A satellite stands on a launcher ring whose screws lie on a 430 mm circle, and launch rocks it there with up to 2.6 kN m. To stiffen the rear deck, whose two 2 mm skins lie on a 20 mm core, a second core of 30 mm is bonded to its inner face, and this sheet closes it. From the ring's centre, y across and z up seen from inside, posts stand at y=±219 mm, star trackers begin below z=−240, and fingers must reach plugs at y=±186, z=237. A shelf's edge lies 35 mm from the deck's inner face. Six 16 mm sockets pass through at radius 150, every 60° from 52.5°, and the satellite's air must leave through the deck as it climbs. One is needed a year.

Stiffness comes from the distance between skins, so 2 mm of sheet is enough. With the sheet out on the 30 mm core, the deck's section rises from 485 to about 2,950 mm⁴ per mm of width, six times. Core and sheet take 32 mm, which leaves 3 mm to the shelf.

The sheet must back the whole screw circle. It is 436 mm wide, 1 mm clear of each post, and runs from z = −236, just above the trackers, to 300. Above z = 205 it narrows to 310 mm. These two notches give fingers room at the plugs, and their inner corners still lie outside the ring.

Six 16.1 mm holes pass the sockets. A 70 mm hole at z = −80 lets the satellite's air out through the open cells of the core. The outline is flat with square notches, so it is laser-cut from 6061, then painted with the bonding face masked.

CAD program (build123d, mm):

```python
"""Backing skin, drawn flat from the ring's centre: x is the satellite's y, y is its z, and the face at z = 0 is bonded to the core."""

import math
from collections import namedtuple
from build123d import *

LIFT = 716
FRAME_L, FRAME_W, FRAME_H = 868, 488, 820
MID_X, MID_Z = -468, -13
POST = 25
BAR_H = 30
FRONT_X, REAR_X = MID_X + FRAME_L / 2, MID_X - FRAME_L / 2
TOP_Z, BOTTOM_Z = MID_Z + FRAME_H / 2, MID_Z - FRAME_H / 2
CROSS_L = FRAME_W - 2 * POST
SHELF_BAR_Z = 25  # the release nuts' plugs pass under these bars
SKIN = 2
CORE = 20
PANEL = CORE + 2 * SKIN
DECK_PLAY = 1  # at each edge of a panel that faces another
SIDE_L, SIDE_TOP = FRAME_L + 2 * PANEL, 434
SIDE_Y = FRAME_W / 2 + PANEL
DECK_TOP = TOP_Z + PANEL
TOP_CUT = 102
BOTTOM_L, BOTTOM_W, BOTTOM_CUT = 916, 620, 88
HATCH_L = 220
HATCH_W = 280
HATCH_R = 10
HATCH_LAP = 20
HATCH_X = 210
BACKING_CORE, BACKING_W, BACKING_LOW, BACKING_HIGH = 30, CROSS_L - 2 * DECK_PLAY, -236, 300
BACKING, BACKING_NOTCH = BACKING_CORE + SKIN, (155, 205)  # the notches leave room for fingers at the Sun sensors' plugs
SHELF_FRONT, SHELF_REAR, SHELF_W = FRONT_X - POST - 2, REAR_X + BACKING + 3, FRAME_W - 2
SHELF_Z = SHELF_BAR_Z + BAR_H / 2
PORT = 12
WALL_PORT = 16.1
WING_L = 850
WING_GAP = 26
WING_SKIN = 0.5
WING_CORE = 15
WING_T = WING_CORE + 2 * WING_SKIN
HINGE_PITCH, HINGE_SHIFT = 634, 36  # the root pair lies low by HINGE_SHIFT, the middle pair high
EDGE = WING_GAP / 2  # from a hinge line to the panel's edge
BACK = 12  # from a hinge line to the panels' backs
HINGE_X = -WING_T - BACK
KEEPER_Z = 23
KEEPER_HOLES = (-24, -42)
BRACKET_HOLES = [(x, z) for x in (-27, -47) for z in (-11, 11)]
HOLD_X = HINGE_X - EDGE - WING_L / 2
HOLD_CIRCLE = 54
NUT_PORT = 22
PYRAMID_T = 4
PYRAMID_ANGLE = 55
PYRAMID_TOP = 84
PYRAMID_SLOPE = 162
PYRAMID_FOOT = 34
PYRAMID_TOE, PYRAMID_HOLE = 18, 86
Stack = namedtuple("Stack", "length width height lid posts board sockets")
POWER = Stack(300, 220, 35, 5, [(x, y) for x in (-110, 0, 110) for y in (-68, 68)], (234, 150), (-80, -33, 33, 80))
COMPUTER = Stack(240, 180, 35, 5, [(x, y) for x in (-78, 78) for y in (-48, 48)], (170, 110), (-45, 45))
BATTERY = Stack(250, 240, 53, 0, [], None, (-80, -52, -24, 24, 52, 80))
TRAY_BOSS = 8
AMPLIFIER, RECEIVER, RADIO, DOSIMETER = (260, 150, 65), (220, 150, 60), (110, 160, 70), (150, 130, 85)
UNIT_EDGE = 8
TRACKER_HOLE = 50
TRACKER_PORT = 104
TRACKER_Y = 135
TRACKER_Z = -300
FILTER_CIRCLE = 76
HORN_PORT = 56
RING_BOLTS = 24
RING_FOOT_CIRCLE = 430
SEPARATION_ANGLES = [7.5 + 60 * k for k in range(6)]
SEPARATION_PORTS = 150
ARMING_Z, GROUND_Y = -300, 50  # arming plug and ground socket lie outside the ring, where a hand reaches them on the launcher
VENT = (0, -80, 70)  # in the rear deck's skins; the open core screens it
ROD_CLAMPS = (85, 211)
CLAMP_HOLE = 21
ROD_PORT = 294
MAST_X = -163
MAST_Y = 275
MAST_HOLE = 12
HOOK_Z = -400
TRUSS_Y = -150
TRUSS_Z = -367
TRUSS_FEET = [(14, 26), (14, -26)]
STAND_Z = 403
STAND_HOLE = 32
UP = (0, 0, 1)


def corners(length, width):
    return [(x * length / 2, y * width / 2) for x in (-1, 1) for y in (-1, 1)]


def around(circle, count, start=0):
    return [polar(circle / 2, start + k * 360 / count) for k in range(count)]


def polar(radius, angle):
    return radius * math.cos(math.radians(angle)), radius * math.sin(math.radians(angle))


def octagon(length, width, cut, x=0):
    a, b = length / 2, width / 2
    return [(x + u, v) for u, v in ((a, cut - b), (a, b - cut), (a - cut, b), (cut - a, b), (-a, b - cut), (-a, cut - b), (cut - a, -b), (a - cut, -b))]


def oblong(x0, x1, y0, y1):
    return [(x0, y0), (x1, y0), (x1, y1), (x0, y1)]


Panel = namedtuple("Panel", "plane outside outline")
SIDE_OUTLINE = oblong(MID_X - SIDE_L / 2, MID_X + SIDE_L / 2, BOTTOM_Z + DECK_PLAY, SIDE_TOP)
DECK_L, DECK_W = FRAME_L - 2 * DECK_PLAY, FRAME_W - 2 * DECK_PLAY
END_OUTLINE = oblong(-DECK_W / 2, DECK_W / 2, BOTTOM_Z + DECK_PLAY, DECK_TOP)
BACKING_SIDE = [(BACKING_W / 2, BACKING_LOW), (BACKING_W / 2, BACKING_NOTCH[1]), BACKING_NOTCH, (BACKING_NOTCH[0], BACKING_HIGH)]
BACKING_OUTLINE = [*BACKING_SIDE, *[(-y, z) for y, z in BACKING_SIDE[::-1]]]
PANELS = {
    "near": Panel(Plane((0, PANEL / 2 - SIDE_Y, LIFT), (1, 0, 0), (0, -1, 0)), 1, SIDE_OUTLINE),
    "far": Panel(Plane((0, SIDE_Y - PANEL / 2, LIFT), (1, 0, 0), (0, -1, 0)), -1, SIDE_OUTLINE),
    "front": Panel(Plane((FRONT_X + PANEL / 2, 0, LIFT), (0, 1, 0), (1, 0, 0)), 1, END_OUTLINE),
    "rear": Panel(Plane((REAR_X - PANEL / 2, 0, LIFT), (0, 1, 0), (1, 0, 0)), -1, END_OUTLINE),
    "top": Panel(Plane.XY.offset(LIFT + TOP_Z + PANEL / 2), 1, octagon(DECK_L, DECK_W, TOP_CUT, MID_X)),
    "bottom": Panel(Plane.XY.offset(LIFT + BOTTOM_Z - PANEL / 2), -1, octagon(BOTTOM_L, BOTTOM_W, BOTTOM_CUT, MID_X)),
    "shelf": Panel(Plane.XY.offset(LIFT + SHELF_Z + PANEL / 2), 1, oblong(SHELF_REAR, SHELF_FRONT, -SHELF_W / 2, SHELF_W / 2)),
}
SIDES = {"near": -1, "far": 1}
OUT, IN = 1, -1


def seat(panel, face, a=0, b=0, turn=0):
    """A place on a panel's outer or inner face, with z pointing away from it."""
    side = PANELS[panel].outside * face
    return PANELS[panel].plane.location * Pos(a, b, side * PANEL / 2) * Rot(0, 90 - 90 * side, 0) * Rot(0, 0, turn)


def stack_holes(stack):
    a, b = stack.length / 2 - TRAY_BOSS, stack.width / 2 - TRAY_BOSS
    return [(x, y) for x in (-a, 0, a) for y in (-b, 0, b) if x or y]


def unit_holes(size):
    return corners(size[0] - 2 * UNIT_EDGE, size[1] - 2 * UNIT_EDGE)


def pyramid_path():
    """Corners of the pyramid's outer face along one arm, as (radius, z): top edge, foot of the slope, toe."""
    run, rise = polar(PYRAMID_SLOPE, PYRAMID_ANGLE)
    return [(PYRAMID_TOP, rise + PYRAMID_T), (PYRAMID_TOP + run, PYRAMID_T), (PYRAMID_TOP + run + PYRAMID_FOOT, PYRAMID_T)]


PYRAMID_FOOT_R = pyramid_path()[2][0] - PYRAMID_TOE / 2
PYRAMID_HOLES = [p for s in (-1, 1) for t in (-1, 1) for p in ((s * PYRAMID_FOOT_R, t * PYRAMID_HOLE), (t * PYRAMID_HOLE, s * PYRAMID_FOOT_R))]
ROD_HOLES = [(x, s * CLAMP_HOLE) for x in ROD_CLAMPS for s in (-1, 1)]
ROOT_Z = [s * HINGE_PITCH / 2 - HINGE_SHIFT for s in (-1, 1)]
SUN_HOLES, SUN_PORT = [(0, 0), (-20, 0)], (-46, 0)
HATCHES = {"bottom": [(MID_X + s * HATCH_X, 0) for s in (-1, 1)]}
HATCH_HOLES = [(x * (HATCH_L + HATCH_LAP) / 2, y * (HATCH_W + HATCH_LAP) / 2) for x in (-1, 0, 1) for y in (-1, 0, 1) if x or y]
Mount = namedtuple("Mount", "panel face a b turn holes ports raised through", defaults=([], False, False))
MOUNTS = {
    "power": Mount("near", IN, -715, 190, 0, stack_holes(POWER)),
    "battery": Mount("near", IN, -210, 190, 0, stack_holes(BATTERY)),
    "computer": Mount("far", IN, -735, 190, 0, stack_holes(COMPUTER)),
    **{f"radio {k}": Mount("far", IN, x, 175, 0, unit_holes(RADIO)) for k, x in enumerate((-280, -150))},
    **{f"amplifier {k}": Mount("near", IN, MID_X + x, -200, 0, unit_holes(AMPLIFIER)) for k, x in enumerate((-180, 180))},
    **{f"receiver {k}": Mount("far", IN, MID_X + x, -200, 0, unit_holes(RECEIVER)) for k, x in enumerate((-180, 180))},
    **{f"{side} root {k}": Mount(side, OUT, 0, z, 0, [(-s * x, dz) for x, dz in BRACKET_HOLES]) for side, s in SIDES.items() for k, z in enumerate(ROOT_Z)},
    **{f"{side} hold": Mount(side, OUT, HOLD_X, 0, 0, around(HOLD_CIRCLE, 4, 45), [(0, 0, NUT_PORT)]) for side in SIDES},
    **{f"{side} keeper": Mount(side, OUT, HINGE_X, KEEPER_Z, 0, [(-s * x, 0) for x in KEEPER_HOLES]) for side, s in SIDES.items()},
    "pyramid": Mount("shelf", OUT, MID_X, 0, 0, PYRAMID_HOLES),
    "dosimeter": Mount("front", IN, -50, -230, 0, unit_holes(DOSIMETER)),
    "rod z": Mount("front", IN, 140, -365, 90, ROD_HOLES, raised=True),
    "rod y": Mount("top", OUT, -739, -132, 90, ROD_HOLES, [(ROD_PORT, 0, WALL_PORT)], True),
    "rod x": Mount("top", OUT, -470, 115, 0, ROD_HOLES, [(ROD_PORT, 0, WALL_PORT)], True),
    "truss": Mount("front", OUT, TRUSS_Y, TRUSS_Z, 0, [(s * x, y) for s in (-1, 1) for x, y in TRUSS_FEET], [(0, 0, WALL_PORT)], True),
    "hook": Mount("front", OUT, 0, HOOK_Z, 0, [(-9, 0), (9, 0)], [(0, 52, PORT)], True),
    "ring": Mount("rear", OUT, 0, 0, 0, around(RING_FOOT_CIRCLE, RING_BOLTS, 180 / RING_BOLTS), [(*polar(SEPARATION_PORTS, a), WALL_PORT) for a in SEPARATION_ANGLES]),
    "arming": Mount("rear", OUT, 0, ARMING_Z, 0, [], [(y, 0, WALL_PORT) for y in (0, GROUND_Y)]),
    "monitor": Mount("rear", OUT, 0, STAND_Z, 0, [(-STAND_HOLE, 0), (STAND_HOLE, 0)], [(0, -52, WALL_PORT)], True),
    **{f"sun {k}": Mount("rear", OUT, s * 232, 237, 90 + 90 * s, SUN_HOLES, [(*SUN_PORT, WALL_PORT)], True) for k, s in enumerate((-1, 1))},
    # These two look the way that the cells face, from under the front edge
    **{f"sun {k}": Mount("bottom", OUT, -76, s * 190, 180, SUN_HOLES, [(*SUN_PORT, WALL_PORT)], True) for k, s in enumerate((-1, 1), 2)},
    **{f"hatch {k}": Mount("bottom", OUT, *middle, 0, HATCH_HOLES) for k, middle in enumerate(HATCHES["bottom"])},
    **{f"tracker {k}": Mount("rear", IN, s * TRACKER_Y, TRACKER_Z, 90 - 90 * s, corners(2 * TRACKER_HOLE, 2 * TRACKER_HOLE), [(0, 0, TRACKER_PORT)]) for k, s in enumerate((-1, 1))},
    **{name: Mount("bottom", IN, MID_X, s * 80, 0, around(FILTER_CIRCLE, 4, 45), [(0, 0, HORN_PORT)]) for name, s in (("transmit", -1), ("receive", 1))},
    **{f"{side} mast": Mount("bottom", IN, MAST_X, s * MAST_Y, 45 * s, around(2 * MAST_HOLE, 8)[1::6], through=True) for side, s in SIDES.items()},
}


def mount(name):
    return seat(*MOUNTS[name][:5])


def seen(place, points, origin):
    """Points (x, y, ...) given at a place, as they lie in another frame."""
    moved = [(origin.inverse() * place * Pos(*p[:2])).position for p in points]
    return [(round(v.X, 3), round(v.Y, 3), *p[2:]) for v, p in zip(moved, points)]


def backing_ports():
    return seen(mount("ring"), MOUNTS["ring"].ports, PANELS["rear"].plane.location)


outline = BACKING_OUTLINE
holes = [*backing_ports(), VENT]
thickness = SKIN
hatches = ()

with BuildPart() as part:
    with BuildSketch():
        Polygon(*outline, align=None)
        for d in sorted({hole[2] for hole in holes}):
            with Locations(*[hole[:2] for hole in holes if hole[2] == d]):
                Circle(d / 2, mode=Mode.SUBTRACT)
        for middle in hatches:
            with Locations(middle):
                RectangleRounded(HATCH_L, HATCH_W, HATCH_R, mode=Mode.SUBTRACT)
    extrude(amount=thickness, dir=UP)

result = part.part
```
